A lead screw moves the print head toward the wall and back over 150 mm, and its nut has to be joined to the head's slide plate. Take the screw's axis and the seat of the nut's flange as datum. The nut has a 22 mm flange, a 10.2 mm barrel 11.5 mm long, and four screw holes for M3 on a 16 mm circle. The slide plate is upright and parallel to the screw. Its face lies only 3 mm to the right of the axis, and its top edge 22 mm below it. It has two M4 threads, 39 and 61 mm below the axis and 6 mm behind the flange's seat. A fixed plate stands 22 mm to the right of the axis. The motor stalls at 120 N along the screw. 300 a year.

The nut's flange is 22 mm wide but the slide plate's face is 3 mm from the axis, so the block has to step over the plate's top edge. The head round the nut is 24 mm wide; below it a foot 15 mm thick lies on the plate. The step is 4 mm above the plate's edge, so the block touches only where it's screwed.

It's milled from 6061, 12 mm thick along the screw, a little more than the nut's barrel. A 10.3 mm bore with a lead-in centres the barrel, and four M3 threads hold the flange.

Two M4 screws pass through the foot. At a stall, 120 N acts 39 mm above the upper one. With the hole taken out of the section that gives about 14 MPa, so the block is stiff and lightly loaded. Anodising finishes it.

CAD program (FreeCAD, mm):

```python
"""Nut block. Its origin is the screw's axis, on the seat of the nut's flange."""

import math
import FreeCAD as App
import Part
from FreeCAD import Vector

X, Y = Vector(1, 0, 0), Vector(0, 1, 0)
CLEAR = {3: 3.4, 4: 4.5, 5: 5.5}
LEAD_IN = 0.4
LIFT_T = 6
GAP_RANGE = (-60, 90)
GAP_GUIDE = dict(w=12, h=8, pitch=25, top=13, block_w=27, block_l=45.4, steel_l=32.4, holes=(20, 20), deep=3.5)  # miniature profile rail 12
GAP_RAIL_Z = 62
GAP_AXIS = (-28, 101)
GAP_MOTOR_Y = 122
GAP_BRACKET_T = 8
SLIDE_AT = (-LIFT_T - GAP_GUIDE["top"], GAP_MOTOR_Y + GAP_BRACKET_T - GAP_RANGE[0], GAP_RAIL_Z)
SLIDE_T = 6
SLIDE_Z = (-54, 17)
NUT_AXIS = (GAP_AXIS[0] - SLIDE_AT[0], GAP_AXIS[1] - SLIDE_AT[2])
NUT_BLOCK_T = 12
NUT_BLOCK_HALF = 12
NUT_BLOCK_SCREWS = (-22, 0)
NUT_BARREL = 10.2
NUT_CIRCLE = 16


def grid(size, middle=(0, 0)):
    return sorted({(middle[0] + a * size[0] / 2, middle[1] + b * size[1] / 2) for a in (-1, 1) for b in (-1, 1)})


def holes(points, up, d, depth):
    """Holes into the face that looks toward up."""
    return [Part.makeCylinder(d / 2, depth, Vector(*p), -up) for p in points]


def cones(points, up, d, depth, tip=0):
    return [Part.makeCone(d / 2, tip / 2, depth, Vector(*p), -up) for p in points]


def pilot_bore(point, up, d, depth):
    """A bore that centres a boss, with its lead-in."""
    return holes([point], up, d, depth) + cones([point], up, d + 2 * LEAD_IN, LEAD_IN, d)


def outline(corners):
    """A face in the XZ plane through corners (u, v) or (u, v, radius)."""
    points = [Vector(c[0], 0, c[1]) for c in corners]
    return Part.Face(Part.makePolygon(points + points[:1]))


h, side, step, low = NUT_BLOCK_HALF, -SLIDE_T - NUT_AXIS[0], SLIDE_Z[1] + 4 - NUT_AXIS[1], NUT_BLOCK_SCREWS[0] - 7 - NUT_AXIS[1]
corners = [(-h, low, 2), (side, low), (side, step, 3.5), (h, step, 2), (h, h, 2), (-h, h, 2)]
block = outline(corners).extrude(Y * NUT_BLOCK_T)
for u, v, r in (c for c in corners if len(c) == 3):
    middle = Vector(u, NUT_BLOCK_T / 2, v)
    block = block.makeFillet(r, [e for e in block.Edges if e.CenterOfMass.distanceToPoint(middle) < 0.001])

block = block.cut(pilot_bore((0, 0, 0), -Y, NUT_BARREL + 0.1, NUT_BLOCK_T))
block = block.cut(holes([(x, 0, z) for x, z in grid((NUT_CIRCLE / math.sqrt(2),) * 2)], -Y, 3, NUT_BLOCK_T))
block = block.cut(holes([(-h, NUT_BLOCK_T / 2, z - NUT_AXIS[1]) for z in NUT_BLOCK_SCREWS], -X, CLEAR[4], h + side))

result = block
Part.show(result)
```
